This is the flexible disc under a table stand that holds by vacuum: its edge seals on smooth laminate or glass while a crank pulls its middle up by nearly 6 mm, with up to 360 N. Heights count from the plane of the stand's rim, which presses on the disc between radii 66 and 68 mm; just above, the skirt's inside radius is 65 mm. The pull arrives through a steel plate, 68 mm across and 1.5 mm thick with four 5 mm holes, whose top lies 0.25 mm above the rim plane when released. A lug with a 56 × 22 mm base stands on the plate and must stay free. The plate's holes lie 27 mm from its centre, at 45° to the lug's length; along that length, 12 mm each side of the centre, two 4 mm pips are pressed up 0.8 mm to locate the lug, and leave dimples as deep below. The disc meets water, shampoo and hair oil, must fit a 155 mm patch of table, and is needed 50,000 times a year.

The disc must seal at its edge and stretch in between, so it is NBR of 45 Shore A, which stands hair oil, compression moulded round the plate. It is 138 mm across and 4 mm thick.

Underneath, a flat band from 64.5 to 68.5 mm radius seals, right below the rim. Inside it the face rises 1.5 mm, so the edge meets the table first and only about 12 cm³ of air stays in. Less air at the start means a deeper vacuum after the same lift.

The rubber covers the plate by 1.25 mm above and below and keys through its holes. Round the lug a 61 × 27 mm pocket stays bare, where the mould closes on the steel. A ring 3 mm high, about 0.3 mm clear of the skirt, centres the disc.

The model, in FreeCAD:

```python
"""Pad. Heights here count from its sealing face, 4 mm below the plane of the stand's rim."""

import math

import FreeCAD as App
import Part
from FreeCAD import Vector

DRAFT = 1
PAD_D, PAD_T = 138, 4
SEAL_R, HOLLOW_H = 64.5, 1.5  # barely dished inside the seal, so that the edge meets the table first
SPIGOT_R, SPIGOT_W, SPIGOT_H = 64.7, 2.5, 3  # a ring that centres the pad in the skirt
PLATE_D, PLATE_T = 68, 1.5
KEY_HOLES, KEY_D, KEY_R = 4, 5, 27  # the rubber keys through the plate
PIP_D = 4
PIP_H = 0.8
PIP_X = 12
POCKET_PLAY, LAND_W = 1, 1.5  # the mould clears the lug, and closes on the plate round it
LUG_SPAN = 56
LUG_W = 22
PLATE_Z = HOLLOW_H + (PAD_T - PLATE_T) / 2
LUG_Z = PLATE_Z + PLATE_T


def make_plate():
    plate = Part.makeCylinder(PLATE_D / 2, PLATE_T)
    for i in range(KEY_HOLES):
        angle = math.radians((180 + 360 * i) / KEY_HOLES)
        centre = Vector(KEY_R * math.cos(angle), KEY_R * math.sin(angle), 0)
        plate = plate.cut(Part.makeCylinder(KEY_D / 2, PLATE_T, centre))
    for x in (-PIP_X, PIP_X):
        plate = plate.fuse(Part.makeCylinder(PIP_D / 2, PIP_H, Vector(x, 0, PLATE_T)))
        plate = plate.cut(Part.makeCylinder(PIP_D / 2, PIP_H, Vector(x, 0, 0)))
    return plate


def circles_at(shape, points):
    """The circular edges that run through the given (radius, height) points."""
    return [
        e for e in shape.Edges
        if isinstance(e.Curve, Part.Circle)
        and any(abs(e.Curve.Radius - r) < 1e-4 and abs(e.Curve.Center.z - z) < 1e-4 for r, z in points)
    ]


def pocket_outline(radius, z):
    """A rectangle with rounded corners, centred on the corners of the lug."""
    x, y = LUG_SPAN / 2, LUG_W / 2
    arcs = [
        Part.makeCircle(radius, Vector(cx, cy, z), Vector(0, 0, 1), start, start + 90)
        for cx, cy, start in [(x, y, 0), (-x, y, 90), (-x, -y, 180), (x, -y, 270)]
    ]
    edges = []
    for arc, following in zip(arcs, arcs[1:] + arcs[:1]):
        side = Part.makeLine(arc.valueAt(arc.LastParameter), following.valueAt(following.FirstParameter))
        edges += [arc, side]
    return Part.Wire(edges)


edge, flat, bare = PAD_D / 2, PLATE_D / 2, POCKET_PLAY + LAND_W
spigot = [(SPIGOT_R - 0.2, PAD_T + SPIGOT_H), (SPIGOT_R - SPIGOT_W + 0.2, PAD_T + SPIGOT_H), (SPIGOT_R - SPIGOT_W, PAD_T)]
section = [
    (0, HOLLOW_H), (flat, HOLLOW_H), (SEAL_R, 0), (edge, 0), (edge, PAD_T), (SPIGOT_R, PAD_T), *spigot,
    (flat + 1, HOLLOW_H + PAD_T), (0, HOLLOW_H + PAD_T), (0, HOLLOW_H),
]
pocket = Part.makeLoft(
    [
        pocket_outline(bare, LUG_Z),
        pocket_outline(bare + PAD_T * math.tan(math.radians(5 * DRAFT)), LUG_Z + PAD_T),
    ],
    True,
    True,
)

profile = Part.Face(Part.makePolygon([Vector(r, 0, z) for r, z in section]))
pad = profile.revolve(Vector(0, 0, 0), Vector(0, 0, 1), 360)
pad = pad.makeFillet(0.5, circles_at(pad, [(edge, 0), (edge, PAD_T)]))
pad = pad.makeFillet(0.8, circles_at(pad, spigot))
pad = pad.cut(make_plate().translated(Vector(0, 0, PLATE_Z))).cut(pocket)

result = pad.removeSplitter()
Part.show(result)
```
